Front half of a hospital robot's outer skin; 2,000 a year, wiped with disinfectant. Datum: upright axis at the floor; u across, z up, d forward (mm).
- Skin: radius 241 at z 368, flank arc 2,070, z 48 to 749.6; rear half meets it at d 0.
- Tray passes at u ±134.9, z 669.8 to 695.4.
- Covers: flush belly panel with band, u ±182, z 234 to 568, notched round the grille from z 476 up, screws at u ±156 (z 280, 440) and ±153 (z 530), its apron below z 337 sunk 3; flush window, u ±171, z 84 to 131; speaker grille on the surface, u ±112, z 487 to 561.
- Sides stay open for pockets (130 wide, z 299 to 680) and wheel covers (radius 112, z 95).
- Frame: 3.5 screws at u ±60, z 634, d 187; base plate underside z 63, clamping screws at u ±130, d 118.
- Two 0.15 kg speakers: u ±50, z 524, d 213, holes 60 apart.
- 16 mm sonars in 16.9 mm sleeves: z 733 at 0, ±45, ±90°; z 397, 78 from the seam; in the panel at u 0, ±126.
- Microphones: 13 mm, u ±97, z 605.
- Behind the window: rangers at 0, ±18°, z 107; drop sensors that look down at 45° through the wall at u ±120, z 115.

The skin carries only covers, speakers and sensors, but it needs many seats and bosses. Injection-moulded ABS gives them in one shot, with a 3.2 mm wall.

The mould opens straight forward. Belly panel and window lie in seats 2.7 mm deep, and the middle of the panel's seat is 5.7 mm deep, for the sunk apron. The inside follows them, so the wall doesn't thin there. The grille lies on a raised pad. Sonar and microphone ports slant to the draw; they are drilled in a jig afterwards, which saves slides. The sprue stands under the grille and is drilled out too.

Two smooth edges would step at the seam. Lips on the inner half of the wall therefore reach across it, and rebates take the rear half's lips in turn. The upper lips reach 13 mm, so that the sonar ports at ±90° lie whole in this shell.

Two drafted channels reach under the base plate, where the screws at u ±130 clamp them. Bosses take the two frame screws and the eight speaker screws. An 18 mm deep step lies under the tray slot.

CAD program (build123d, mm):

```python
"""Front shell, facing -y: u is x, and d is -y. The slanted sensor ports, the ledges' holes and the sprue are drilled after moulding."""

import math
from functools import cache
from build123d import *

def rect(half, low, high, r, u=0):
    return [(u - half, low, r), (u + half, low, r), (u + half, high, r), (u - half, high, r)]


def symmetric(*right):
    return [*right, *[(-u, z, r) for u, z, r in reversed(right)]]


def pairs(*right):
    return [(side * u, z) for u, z in right for side in (-1, 1)]


BELLY_R, BELLY_Z, FLANK_R = 241, 368, 2070
SKIRT_TOP = 48
NECK_Z = 750
WALL, COVER, GAP, DRAFT = 3.2, 2.5, 0.4, 1
SEAT = COVER + 0.2  # depth of the rebate that takes a cover
SHUT_OFF = 4  # degrees by which an edge leans where the halves of a mould shut on each other
INSIDE, OUTSIDE = 60, 300  # depths between which a cut through a cover runs
LAP_IN, LAP_OUT, LAP_PLAY = -3.1, -1.65, 0.15
FRONT_LAPS, REAR_LAPS = [(718, 746, 13), (228, 248, 6)], [(693, 713, 6), (250, 270, 6)]  # low, high, reach
LEDGE_U, LEDGE_D, LEDGE_TIP, LEDGE_SEAT, LEDGE_HALF, LEDGE_DEEP, LEDGE_T = 130, 118, 110, 141, 10.5, 10, 2
SMALL, MEDIUM, LARGE = 2.2, 2.9, 3.5
PILOT = {SMALL: 1.7, MEDIUM: 2.3, LARGE: 2.8}
CLEAR = {SMALL: 2.5, MEDIUM: 3.2, 3: 3.4, LARGE: 3.9, 4: 4.5, 5: 5.5}
BOSS_WALL, CUP_R, CUP_WALL = 1.8, 4.6, 2
FRONT_RISE = 5
CHEST_FOOT, CHEST_TOP = symmetric((164, 614, 36), (158, 719, 34)), symmetric((152, 632, 25), (148, 711, 25))
SLOT_HALF, SLOT_LOW, SLOT_HIGH = 135.5, 669, 696
STEP, STEP_FLOOR, STEP_DEPTH = rect(120, 649, 682, 4), rect(118.2, 650, 680.5, 4), 18
BELLY_FOOT, BELLY_TOP = rect(193, 213, 586, 42), rect(186, 229, 572, 36)
TRIM_OUT = symmetric((182, 234, 33), (182, 568, 28), (126, 568, 15), (113, 476, 26))
BELLY_FIELD, BELLY_OPENINGS = rect(144, 241, 448, 8), [rect(half, 247, 442, 8, u) for u, half in ((-108, 30), (0, 48), (108, 30))]
SPRUE_Z, SPRUE_HOLE = 494, 10  # the front shell's sprue is drilled out, under the grille
PANEL_SCREWS = pairs((156, 280), (156, 440), (153, 530))
APRON_SINK = 3
GRILLE_FOOT, GRILLE_TOP, GRILLE_RISE = symmetric((106, 482, 20), (118, 566, 18)), symmetric((102.5, 486, 16), (113.5, 562, 14)), 4
GRILLE_LEVEL = FRONT_RISE + GRILLE_RISE
GRILLE_Z = 524
SPEAKER_U = 50
SPEAKER_D = 213
SPEAKER_PITCH = 60
SPEAKER_MOUTH = 62
SPEAKER_SCREWS = [(s * SPEAKER_U + a * SPEAKER_PITCH / 2, GRILLE_Z + b * SPEAKER_PITCH / 2) for s in (-1, 1) for a in (-1, 1) for b in (-1, 1)]
WINDOW = rect(171, 84, 131, 12)
RANGER_Z = 107
RANGER_ANGLES = (-18, 0, 18)
RANGER_EYES = [(-6.5, 10), (11.5, 5)]  # middle and half width of the openings for receiver and emitter: the bar between them stops the pane's reflection
DROP_OPENINGS = [rect(13, 106, 124, 3, u) for u in (-120, 120)]
SONAR_HOLE = 17
SHOULDER_Z = 733
WAIST_Z = 397
POCKET_SONAR_U = 78
WAIST_D = 225.8
WAIST_YAW = 12
MIC_HOLE, MIC_U, MIC_Z = 13, 97, 605
DISH_FOOT, DISH_FLOOR, DISH_SINK = rect(90, 272, 690, 48), rect(66, 298, 664, 32), 3
POCKET = symmetric((65, 299, 32), (65, 660, 20), (41, 660, 3), (41, 680, 10))
SEAM_LEAN = 13  # so far from the seam, the shells' edges lean above and below the pocket
POD_R = 112
POD_BLEND = [(131, -0.8), (120, 2), (114.5, 7), (110, 16)]  # radius, rise above the body
BASE_Z = 63
SHELL_U, SHELL_Z, SHELL_D = 60, 634, 187  # the front shell's two screws in the tray deck's flange
SHELL_SCREWS = [(s * SHELL_U, SHELL_Z, SHELL_D) for s in (-1, 1)]
WHEEL_R = 95
AXLE_Z = WHEEL_R


def tan(degrees):
    return math.tan(math.radians(degrees))


def polar(r, degrees):
    return r * math.cos(math.radians(degrees)), r * math.sin(math.radians(degrees))


def radius(z, off=0):
    """The body's radius at height z, off outside its skin."""
    return BELLY_R - FLANK_R + math.sqrt((FLANK_R + off) ** 2 - (z - BELLY_Z) ** 2)


def depth(u, z, off=0):
    return math.sqrt(radius(z, off) ** 2 - u * u)


def facing(d):
    """The sketch plane at depth d, with u and z as its axes."""
    return Plane.XZ.offset(d)


def outward(u, z, d):
    return Pos(u, -d, z) * Rot(90, 0, 0)


def on_skin(u, z, off=0):
    """On the skin, and square to it."""
    tilt = math.degrees(math.asin((z - BELLY_Z) / (FLANK_R + off)))
    return Rot(0, 0, math.degrees(math.asin(u / radius(z, off)))) * outward(0, z, radius(z, off)) * Rot(-tilt, 0, 0)


def runs(corners, grow=0):
    """An outline as rows of points, an arc and a straight in turn."""
    arcs = []
    for before, (u, z, r), after in zip([corners[-1], *corners], corners, [*corners[1:], corners[0]]):
        point = Vector(u, z)
        come, go = (point - Vector(before[:2])).normalized(), (Vector(after[:2]) - point).normalized()
        turn = math.degrees(math.atan2(come.cross(go).Z, come.dot(go)))
        side, left = math.copysign(1, turn), Vector(-come.Y, come.X)
        r = max(r + side * grow, 0.5)
        point += (come * tan(turn / 2) - left) * grow
        centre = point - come * r * tan(abs(turn) / 2) + left * r * side
        arcs.append([centre - (left * r * side).rotate(Axis.Z, turn * k / 8) for k in range(9)])
    return [row for a, b in zip(arcs, [*arcs[1:], arcs[0]]) for row in (a, [a[-1] + (b[0] - a[-1]) * (k / 8) for k in range(9)])]


def outline(corners, grow=0):
    """The face inside an outline, grown all round."""
    rows = runs(corners, grow)
    arcs = [Edge.make_three_point_arc(row[0], row[4], row[8]) for row in rows[::2]]
    return Face(Wire([e for arc, row in zip(arcs, rows[1::2]) for e in (arc, Edge.make_line(row[0], row[8]))]))


def prism(corners, grow=0, start=INSIDE, end=OUTSIDE):
    return Solid.extrude(facing(start) * outline(corners, grow), (0, start - end, 0))


def cone(place, r, length, draft=DRAFT):
    """Radius r at place, widening along its z."""
    return Solid.make_cone(r, r + length * tan(draft), length, Plane(place)) if draft else Solid.make_cylinder(r, length, Plane(place))


def block(x, y, z):
    """A box between two values of each coordinate."""
    return Solid.make_box(*(abs(b - a) for a, b in (x, y, z)), Plane(origin=(min(x), min(y), min(z))))


def boss(place, screw, length=70):
    return cone(place, PILOT[screw] / 2 + BOSS_WALL, length, 0.6)


def pilot(place, screw, length):
    """A boss's hole: straight where the screw grips, and tapered beyond."""
    grip = min(length, 3.4 * screw)
    hole = cone(place * Pos(0, 0, -1), PILOT[screw] / 2, grip + 1, 0)
    return hole + cone(place * Pos(0, 0, grip), PILOT[screw] / 2, length - grip, -0.6) if length > grip + 0.5 else hole


def bore(place, d, length=20):
    """A through hole, to both sides of place."""
    return cone(place * Pos(0, 0, -length / 2), d / 2, length, 0)


def cup(place, inset=0, r=CUP_R, length=90):
    """A screw well whose floor lies at place; inset 1 gives its outside, 0 its inside."""
    return cone(place * Pos(0, 0, -CUP_WALL * inset), r + CUP_WALL * inset, length)


@cache
def egg(off=0):
    """The solid body, off larger all round."""
    low, high = -60, 820
    with BuildPart() as body:
        with BuildSketch(Plane.YZ):
            with BuildLine():
                flank = ThreePointArc([(radius(z, off), z) for z in (low, BELLY_Z, high)])
                Polyline(flank @ 1, (0, high), (0, low), flank @ 0)
            make_face()
        revolve(axis=Axis.Z)
    return body.part.solid()


def draped(levels):
    """The solid whose flanks pass through outlines, each laid on the body at its own offset."""
    def wire(rows, place):
        return Wire([Edge.make_spline([place(p) for p in row], parameters=[k / (len(row) - 1) for k in range(len(row))]) for row in rows])

    first, last = (INSIDE, OUTSIDE) if levels[-1][1] > levels[0][1] else (OUTSIDE, INSIDE)
    wires = [wire(rows, lambda p: Vector(p.X, -depth(p.X, p.Y, off), p.Y)) for rows, off in levels]
    ends = [wire(levels[k][0], lambda p: Vector(p.X, -d, p.Y)) for k, d in ((0, first), (-1, last))]
    return Solid.make_loft([ends[0], *wires, ends[1]], ruled=True)


def relief(foot, top, base, rise, grow=0):
    """A raised panel to add to the skin at offset base, or with a negative rise a dish to take from it."""
    a, b = runs(foot, grow), runs(top, grow)
    flanks = draped([([[p + (q - p) * f for p, q in zip(*rows)] for rows in zip(a, b)], base + rise * f) for f in (-0.15, 1.15)])
    return flanks & egg(base + rise) if rise > 0 else flanks - egg(base + rise)


def rebate(corners, level, off):
    """The seat for a cover whose outside lies at level; off is how far inside the wall it is taken."""
    return prism(corners, GAP - off) - egg(level - SEAT + off)


def seat_depth(u, z, level, deep):
    """Depth of the floor of a cup that stands deep behind a rebate."""
    return round(depth(abs(u) + CUP_R, z, level - SEAT) - deep)


TO_SIDES = [Rot(0, 0, 90), Rot(0, 0, -90)]


@cache
def body_form(off):
    """The egg with the dishes round the pockets and the blends round the wheel pods."""
    def ring(r):
        return [[Vector(polar(r, 45 + 90 * k + 90 * i / 12)) + Vector(0, AXLE_Z) for i in range(13)] for k in range(4)]

    with BuildPart() as form:
        add(egg(off))
        with Locations(*TO_SIDES):
            add(relief(DISH_FOOT, DISH_FLOOR, off, -DISH_SINK), mode=Mode.SUBTRACT)
            add(draped([(ring(r + off * rise / 16), rise + off * (1 - rise / 32)) for r, rise in POD_BLEND]))
    return form.part


@cache
def side_openings():
    """What both shells leave free along their seam: pocket and wheel pod."""
    with BuildPart() as opening:
        add(prism(POCKET, GAP))
        with BuildSketch(facing(INSIDE)):
            for z, way in ((POCKET[0][1] - GAP, -1), (POCKET[3][1] + GAP, 1)):
                Polygon(*[(u * way, z + h * way) for u, h in ((-SEAM_LEAN, 0), (0, -1), (SEAM_LEAN, 0), (0, SEAM_LEAN * tan(SHUT_OFF)))], align=None)
        extrude(amount=OUTSIDE - INSIDE)
    return [turn * cut for turn in TO_SIDES for cut in (opening.part.solid(), cone(outward(0, AXLE_Z, 150), POD_R + 1.4, 150, 0))]


def lap(side, low, high, reach, play=0):
    """A lip on the inner half of a shell's edge, which reaches across the seam; with play, the room for it."""
    def section(y):
        less = (y + 1) * tan(0.6) - play
        inner, outer = LAP_IN + less - 20 * play, LAP_OUT - less
        return Wire.make_polygon([(side * radius(z, off), y, z) for z, off in ((low + less, inner), (low + less, outer), (high - less, outer), (high - less, inner))])

    return Solid.make_loft([section(-1), section(reach + 2 * play)], ruled=True)


def lips(laps):
    return [lap(side, *sizes) for sizes in laps for side in (-1, 1)]


def lap_rebates(laps):
    """For the other shell's lips."""
    return [Rot(0, 0, 180) * lap(side, *sizes, LAP_PLAY) for sizes in laps for side in (-1, 1)]


def ledge(u):
    """A channel, open downward. Its web is flat where it is clamped, and drafted from there to the wall."""
    def section(d):
        legs, web = (d - LEDGE_TIP) * tan(0.6), max(d - LEDGE_SEAT, 0) * tan(0.6)
        out, inner, low = LEDGE_HALF - 0.4 + legs, LEDGE_HALF - LEDGE_T - legs, BASE_Z - LEDGE_DEEP - legs
        half = [(out, BASE_Z + web), (out, low), (inner, low), (inner, BASE_Z - LEDGE_T - web)]
        return Wire.make_polygon([(u + s * x, -d, z) for s in (1, -1) for x, z in half[::s]])

    return Solid.make_loft([section(d) for d in (LEDGE_TIP, LEDGE_SEAT, LEDGE_SEAT + 50)], ruled=True)


def shell_half():
    return block((-OUTSIDE, OUTSIDE), (-OUTSIDE, -GAP / 2), (SKIRT_TOP, NECK_Z - GAP))


SHOULDER_PORTS = [on_skin(polar(radius(SHOULDER_Z), 90 - a)[0], SHOULDER_Z) for a in (-45, 0, 45)]
WAIST_PORTS = [turn * outward(s * POCKET_SONAR_U, WAIST_Z, WAIST_D) * Rot(0, s * WAIST_YAW, 0) for s, turn in zip((1, -1), TO_SIDES[::-1])]
SEAM_PORTS = [turn * on_skin(0, SHOULDER_Z) for turn in TO_SIDES]  # whole in the front shell, through its lips
LEDGES = [ledge(u) for u in (-LEDGE_U, LEDGE_U)]
LEDGE_DRILLING = [(Pos(u, -LEDGE_D, BASE_Z - LEDGE_T) * Rot(180, 0, 0), CLEAR[4]) for u in (-LEDGE_U, LEDGE_U)]
MIC_PORTS = [on_skin(u, MIC_Z) for u in (-MIC_U, MIC_U)]
FRONT_DRILLING = [(p, SONAR_HOLE) for p in SHOULDER_PORTS + WAIST_PORTS + SEAM_PORTS] + [(p, MIC_HOLE) for p in MIC_PORTS] + LEDGE_DRILLING
FRONT_DRILLING += [(on_skin(0, SPRUE_Z, GRILLE_LEVEL - SEAT), SPRUE_HOLE)]
PANEL_SEATS = [outward(u, z, seat_depth(u, z, FRONT_RISE, 5)) for u, z in PANEL_SCREWS]
RANGER_OPENINGS = [rect(half, RANGER_Z - 9, RANGER_Z + 9, 3, polar(radius(RANGER_Z, -SEAT - WALL / 2), a)[1] + u) for a in RANGER_ANGLES for u, half in RANGER_EYES]


def pilot_to_wall(u, z, d, screw, inner):
    """A boss's hole from depth d, cored down to the wall whose inside lies at offset inner."""
    return pilot(outward(u, z, d), screw, min(depth(abs(u) + 1, z, inner) - d, 11 * PILOT[screw]))


def step_form(off):
    """The step under the tray, rounded where its floor meets its flanks."""
    step = relief(STEP, STEP_FLOOR, FRONT_RISE + off, -STEP_DEPTH, -off).solid()
    return step.fillet((WALL - off) / 2, step.faces().filter_by(GeomType.REVOLUTION)[0].edges())


def front_form(off):
    with BuildPart() as form:
        add(body_form(off))
        add(relief(CHEST_FOOT, CHEST_TOP, off, FRONT_RISE, off / 6))
        add(step_form(off), mode=Mode.SUBTRACT)
        if off == -WALL:
            chest = form.faces().sort_by_distance((0, -radius(SLOT_HIGH, FRONT_RISE + off), SLOT_HIGH))[0]
            fillet(chest.inner_wires()[0].edges(), WALL / 2)
        add(relief(BELLY_FOOT, BELLY_TOP, off, FRONT_RISE, off / 6))
        add(relief(GRILLE_FOOT, GRILLE_TOP, FRONT_RISE + off, GRILLE_RISE, off * 0.4))
        # The grille's pad is rounded at its foot, and inside under its top
        belly, pad = [form.faces().sort_by_distance((0, -radius(z, level + off), z))[0] for z, level in ((BELLY_Z, FRONT_RISE), (GRILLE_Z, GRILLE_LEVEL))]
        if off == 0:
            fillet(belly.inner_wires()[0].edges(), WALL / 2)
        if off == -WALL:
            fillet(pad.edges(), WALL / 2)
        add([rebate(TRIM_OUT, FRONT_RISE, off), rebate(WINDOW, 0, off)], mode=Mode.SUBTRACT)
        add(rebate(BELLY_FIELD, FRONT_RISE - APRON_SINK, off), mode=Mode.SUBTRACT)
        add([cup(seat, -off / WALL) for seat in PANEL_SEATS], mode=Mode.SUBTRACT)
    return form.part


drilled = True

bosses = [(*s, LARGE, -WALL) for s in SHELL_SCREWS] + [(u, z, SPEAKER_D, MEDIUM, GRILLE_LEVEL - WALL) for u, z in SPEAKER_SCREWS]
with BuildPart() as shell:
    add(front_form(0))
    add(front_form(-WALL).cut(*[boss(outward(u, z, d), screw) for u, z, d, screw, _ in bosses], *LEDGES), mode=Mode.SUBTRACT)
    add(shell_half(), mode=Mode.INTERSECT)
    add(side_openings() + lap_rebates(REAR_LAPS), mode=Mode.SUBTRACT)
    add(lips(FRONT_LAPS))
    with BuildSketch(facing(INSIDE)):
        add([outline(o) for o in (rect(SLOT_HALF, SLOT_LOW, SLOT_HIGH, 1), *BELLY_OPENINGS, *RANGER_OPENINGS, *DROP_OPENINGS)])
        with Locations(*pairs((SPEAKER_U, GRILLE_Z))):
            Circle(SPEAKER_MOUTH / 2)
        with Locations(*PANEL_SCREWS):
            Circle(CLEAR[MEDIUM] / 2)
    extrude(amount=OUTSIDE, mode=Mode.SUBTRACT)
    add([pilot_to_wall(*b) for b in bosses], mode=Mode.SUBTRACT)
    if drilled:
        add([bore(*hole) for hole in FRONT_DRILLING], mode=Mode.SUBTRACT)

result = shell.part
```
